A worm turns the upper half of an outdoor sun tracker through this wheel, at up to 10°/s, in grease and out of the rain. The wheel sits on a vertical 35 mm spindle seat, on a shoulder 38 across; heights are from that shoulder. A 4 mm key stands 1.5 proud from 2.5 to 12.5 up. A thin switch flag, 50 across, and an M35 lock nut clamp the wheel at 17 up. A fixed cap lies 2 below the shoulder. The worm is steel, single-start and right-handed, module 1, 16 mm pitch diameter, 20° pressure angle; its axis runs 56 from the spindle's and 4 up. Torque is 5 N m in use and 8 at peak, and 18.8 when somebody leans on the instrument. Backlash should be about 0.04 mm. Forty wheels a year.

Centres of 56 with a 16 mm worm leave a 96 mm pitch circle, so 96 teeth of module 1. Phosphor bronze runs well against the steel worm. The blank is turned, the keyway broached, and the teeth gashed and then hobbed by feeding a copy of the worm straight in. That makes the middle 4 of the 8 mm face wrap the worm, so they touch along a line and not at a point.

A lean puts 18.8/0.048 = 392 N on a tooth. At its tip, on a root 2.4 thick, that bends it to 6 × 392 × 2.25/(8 × 2.4²) = 115 MPa, which wrought bronze bears.

The hub is 48 across and 17 high, long enough for the whole key and up to the flag. Eight 16 mm holes take out about 110 g and leave 4 mm of rim under the teeth.

The model, in build123d:

```python
"""Azimuth wheel, its hub upward; z = 0 is the middle of the toothed face, 4 above the spindle's shoulder."""

import math
from build123d import *

LEAD = 0.5  # lead-in chamfer
KEY_W = 4
KEYWAY_DEEP = 1.8
SPINDLE_SEAT_D = 35
WORM_MODULE, WORM_D, PRESSURE_ANGLE, BACKLASH = 1, 16, 20, 0.04  # the backlash is set at the wheel's tightest place
AZ_TEETH = 96
WHEEL_FACE = 8
THROAT_DEEP = 0.2
WRAP_W = 4  # over this much of the face a hob that is fed in radially makes the flanks wrap the worm; their ends and the root stay as gashed
AZ_HUB_D, AZ_HUB_H, AZ_WHEEL_HOLES = 48, 17, (34.5, 16, 8)  # holes: radius, diameter, count
EL_HUB_H = 22
LEAD_ANGLE = math.degrees(math.asin(WORM_MODULE / WORM_D))
WORM_PITCH = math.pi * WORM_MODULE / math.cos(math.radians(LEAD_ANGLE))
THROAT_R = WORM_D / 2 - WORM_MODULE
DOWN = (Align.CENTER, Align.CENTER, Align.MAX)


def polar(radius, angle):
    return radius * math.cos(math.radians(angle)), radius * math.sin(math.radians(angle))


def circle_of(radius, count, first=0):
    return [polar(radius, first + k * 360 / count) for k in range(count)]


def hole(diameter, depth):
    Cylinder(diameter / 2, depth, align=DOWN, mode=Mode.SUBTRACT)


def half_section(*corners):
    """The sketch of a turned piece from corners (diameter, z); a third number chamfers that corner."""
    points = []
    for before, (d, z, *edge), after in zip(corners[-1:] + corners[:-1], corners, corners[1:] + corners[:1]):
        here = Vector(d / 2, z)
        points += [here + (Vector(other[0] / 2, other[1]) - here).normalized() * edge[0] for other in (before, after)] if edge else [here]
    with BuildSketch(Plane.XZ) as section:
        with BuildLine():
            Polyline(*points, close=True)
        make_face()
    return section.sketch


def tooth_ring(teeth, lower, upper):
    """A wheel's outline from the two flanks of its gap on +x, each as three points (radius, angle) from root to tip."""
    step, edges = 360 / teeth, []
    for k in range(teeth):
        rising, falling, following = ([polar(r, angle + n * step) for r, angle in flank] for flank, n in ((upper, k), (lower, k + 1), (upper, k + 1)))
        edges += [Edge.make_three_point_arc(*rising), Edge.make_line(rising[2], falling[2]), Edge.make_three_point_arc(*falling[::-1]), Edge.make_line(falling[0], following[0])]
    return Face(Wire(edges))


def keyway(bore, low, high):
    with Locations((0, 0, low)):
        Box(bore / 2 + KEYWAY_DEEP, KEY_W, high - low, align=(Align.MIN, Align.CENTER, Align.MIN), mode=Mode.SUBTRACT)


FLANK_SLOPE = math.tan(math.radians(PRESSURE_ANGLE))


def wheel_rim(teeth):
    return WORM_MODULE * (teeth + 2) + 2 * THROAT_DEEP


def wheel_section(teeth, z):
    """A worm wheel's outline at z from its middle: what the worm's thread leaves there as the two roll together, so that they touch along a line."""
    centres, rise, wrap = (WORM_MODULE * teeth + WORM_D) / 2, WORM_PITCH / 2 / math.pi, max(-WRAP_W / 2, min(z, WRAP_W / 2))
    pitch_r, root, tip = teeth * rise, WORM_MODULE * (teeth / 2 - 1.25), wheel_rim(teeth) / 2

    def flank(way, radius):
        ahead = 0  # of the pitch point, along the worm
        for _ in range(8):
            y = centres - math.sqrt(radius**2 - ahead**2)
            r = math.hypot(y, wrap)
            ahead = (y - centres + pitch_r) / (way * FLANK_SLOPE * y / r + rise * wrap / r**2)
        on_worm = way * (WORM_PITCH / 4 + BACKLASH / 2 - (r - WORM_D / 2) * FLANK_SLOPE) + rise * (math.atan2(wrap, y) + 2 * (z - wrap) / WORM_D)
        return radius, math.degrees(math.asin(ahead / radius) + (on_worm - ahead) / pitch_r)

    return tooth_ring(teeth, *[[flank(way, radius) for radius in (root, (root + tip) / 2, tip)] for way in (-1, 1)])


def azimuth_wheel_blank():
    rim, high = wheel_rim(AZ_TEETH), AZ_HUB_H - WHEEL_FACE / 2
    with BuildPart() as blank:
        revolve(half_section((SPINDLE_SEAT_D, -WHEEL_FACE / 2, LEAD), (rim, -WHEEL_FACE / 2), (rim, WHEEL_FACE / 2), (AZ_HUB_D, WHEEL_FACE / 2), (AZ_HUB_D, high, LEAD), (SPINDLE_SEAT_D, high)))
    return blank.part


blank = azimuth_wheel_blank()
teeth = AZ_TEETH
bore = SPINDLE_SEAT_D
holes = AZ_WHEEL_HOLES

box, web_r = blank.bounding_box(), holes[0] + holes[1] / 2 + 1
with BuildPart() as rim:
    loft([Pos(0, 0, z) * wheel_section(teeth, z) for z in (k * WHEEL_FACE / 8 for k in range(-4, 5))])
    Cylinder(web_r, 2 * WHEEL_FACE, mode=Mode.SUBTRACT)
    Torus((WORM_MODULE * teeth + WORM_D) / 2, THROAT_R, mode=Mode.SUBTRACT)
with BuildPart() as wheel:
    add(blank)
    Cylinder(web_r + 1, 4 * EL_HUB_H, mode=Mode.INTERSECT)
    with Locations(*[(x, y, WHEEL_FACE / 2) for x, y in circle_of(holes[0], holes[2], 180 / holes[2])]):
        hole(holes[1], WHEEL_FACE)
    keyway(bore, box.min.Z, box.max.Z)
    add(rim.part)

result = wheel.part
```
